The motor and encoder cables of a welding robot enter through a box on the rear of its cast base. This part closes the box and carries the plugs. Positions are from the centre of the box's face, x across and z up.

- The face is 170 wide and 152 high. It has M5 threads at (±77.5, ±40) and (0, ±67).
- Two bulkhead connectors sit at x = ±44. Each needs an opening of 35 x 72 and four M4 screws on 32 x 83; its flange is 43 x 93.
- A small circuit board hangs inside on four standoffs with 4.2 mm shanks, at x = ±14, z = -4 and 44.
- An M4 earth screw goes in from inside at (12, -48).
- Plugs are pushed in and levered shut by hand. The joint to the box must keep out splashes.
- 400 a year.

The part is flat, with two windows and many holes, so I cut it by laser from S235 sheet, then drill and tap it in a jig.

Thickness follows from the threads. The connector and earth screws are M4 and go straight into the plate, so nobody has to hold nuts behind it, and 5 mm of steel gives them seven turns of thread. Aluminium would hold them less well when plugs are levered in and out.

The outline is 167 x 146 with 5 mm corners, so it stays just inside the edges of the cast face. That leaves 3.25 mm of metal outside the 5.5 mm fixing holes. The connector windows have 2 mm corners and are hidden by the connectors' flanges.

The standoffs press into plain 4.2 mm holes between the two connectors. The plate is painted black, except where its flat back seats on the box, and in a 12 mm circle round the earth screw on the same side, so that the earth lead's lug lies on bare metal. The seat stays bare, to earth the base, and beds in liquid gasket, which is laid inside the ring of fixing screws so that metal meets metal round them.

The model, in CadQuery:

```python
"""Connector plate, where it stands on the robot: the centre of the box's face is at (0, 282, 100).

y points out of the box, z up, and x to the left as seen from outside.
"""

import cadquery as cq

CLEARANCE = {3: 3.4, 4: 4.5, 5: 5.5, 6: 6.6, 8: 9, 10: 11, 16: 18}
BOX_W, BOX_Z, BOX_Y, BOX_WALL = 170, (24, 176), 282, 14  # the connector box
PLATE_T, PLATE_W, PLATE_H = 5, 167, 146
SOCKET_CUT = (35, 72)
SOCKET_SCREWS = (32, 83)
SOCKET_X = (-44, 44)
BOARD_HOLES = (28, 48)
BOARD_AT = (0, 120)
STANDOFF_SHANK = 4.2
EARTH_AT = (12, 52)


def grid(width, height, centre=(0, 0)):
    return [(centre[0] + i * width / 2, centre[1] + j * height / 2) for i, j in ((-1, -1), (1, -1), (1, 1), (-1, 1))]


BOX_MID = sum(BOX_Z) / 2
BOX_SCREWS = [*grid(BOX_W - BOX_WALL - 1, 80, (0, BOX_MID)), (0, BOX_Z[0] + 9), (0, BOX_Z[1] - 9)]
CONNECTOR_SCREWS = [p for x in SOCKET_X for p in grid(*SOCKET_SCREWS, (x, BOX_MID))]
PLATE_FACE = cq.Workplane("XZ", origin=(0, BOX_Y + PLATE_T, 0))  # extrudes into the plate

windows = (
    PLATE_FACE.pushPoints([(x, BOX_MID) for x in SOCKET_X])
    .rect(*SOCKET_CUT)
    .extrude(PLATE_T)
    .edges("|Y")
    .fillet(2)
)

result = (
    PLATE_FACE.pushPoints([(0, BOX_MID)])
    .rect(PLATE_W, PLATE_H)
    .extrude(PLATE_T)
    .edges("|Y")
    .fillet(5)
    .cut(windows)
    # plate screws
    .pushPoints(BOX_SCREWS)
    .circle(CLEARANCE[5] / 2)
    .cutBlind(PLATE_T)
    # standoffs
    .pushPoints(grid(*BOARD_HOLES, BOARD_AT))
    .circle(STANDOFF_SHANK / 2)
    .cutBlind(PLATE_T)
    # connector screws and earth screw, M4
    .pushPoints([*CONNECTOR_SCREWS, EARTH_AT])
    .circle(4 / 2)
    .cutBlind(PLATE_T)
)
```
